We need the bar that backs the rubber contact edge of a driverless sweeper, one in front and one behind: 300 a year, preferably to one drawing.

Measure from the bar's middle, x = 0. The contact edge comes with an aluminium rail 800 mm long, 26 mm high and 12 mm deep, with M6 threads at x = -300, 0 and 300 in its back. Its rubber bead reaches to x = ±425. In front, two upright 6 mm plates, 28 mm high, meet the bar's back at x = ±137. Behind, two 30 mm square tubes come down on its top at x = ±280.

The vehicle can lean on a post at the bead's very end with its rated push of 1,300 N, and the bar must not stay bent. Expect road spray and salt.

The worst case is the front bar, which overhangs its plates. From a plate's outer face at 140 mm to the bead's end is 285 mm, so 1,300 N gives 370 N·m. A 30 × 30 × 2 box tube has a section modulus of about 1,815 mm³, which makes 204 MPa. S235 carries that, with little to spare.

I saw the tube to 800 mm, the length of the rail, so the rail is backed all along. Three 6.6 mm holes go through both walls at 100, 400 and 700 mm from one end. M6 screws put in from behind then clamp the rail across the tube. The flat faces suit both the plates at the back and the tubes on top, so the same bar serves at either end of the vehicle. It is drilled in a jig, welded to its supports and then powder coated against the spray. The powder protects only the outside: with open ends, salt would eat the bare walls from within, where a loss of 0.3 mm already takes the 204 MPa to about 233, all that S235 has. So after coating, and before the rail goes on, the inside is sprayed with cavity wax and both ends are closed with flat plastic plugs for 30 × 30 × 2 tube. Their heads are 3 mm thick at most, as the contact edge's cable passes one end of the bar at 4 mm.

CAD program (CadQuery, mm):

```python
"""Bumper bar. It runs along z from one end, so the brief's x = 0 lies at z = 400; x here is the way of the screws, fore and aft."""

import cadquery as cq

CAGE = (30, 30, 2)
BAR_HALF = 400
EDGE_SCREW_X = (-300, 0, 300)
CLEAR = {3: 3.4, 4: 4.5, 5: 5.5, 6: 6.6, 8: 9, 10: 11, 12: 13.5}  # ISO 273 medium

length = 2 * BAR_HALF  # the plugs that close both ends, after coating and waxing, are left out
width, height, wall = CAGE

bore = (
    cq.Workplane("XY")
    .rect(width - 2 * wall, height - 2 * wall)
    .extrude(length)
    .edges("|Z")
    .fillet(wall)
)
holes = (
    cq.Workplane("YZ")
    .pushPoints([(0, BAR_HALF + x) for x in EDGE_SCREW_X])
    .circle(CLEAR[6] / 2)
    .extrude(width / 2, both=True)
)
tube = (
    cq.Workplane("XY")
    .rect(width, height)
    .extrude(length)
    .edges("|Z")
    .fillet(2 * wall)
    .cut(bore)
    .cut(holes)
)

result = tube
```
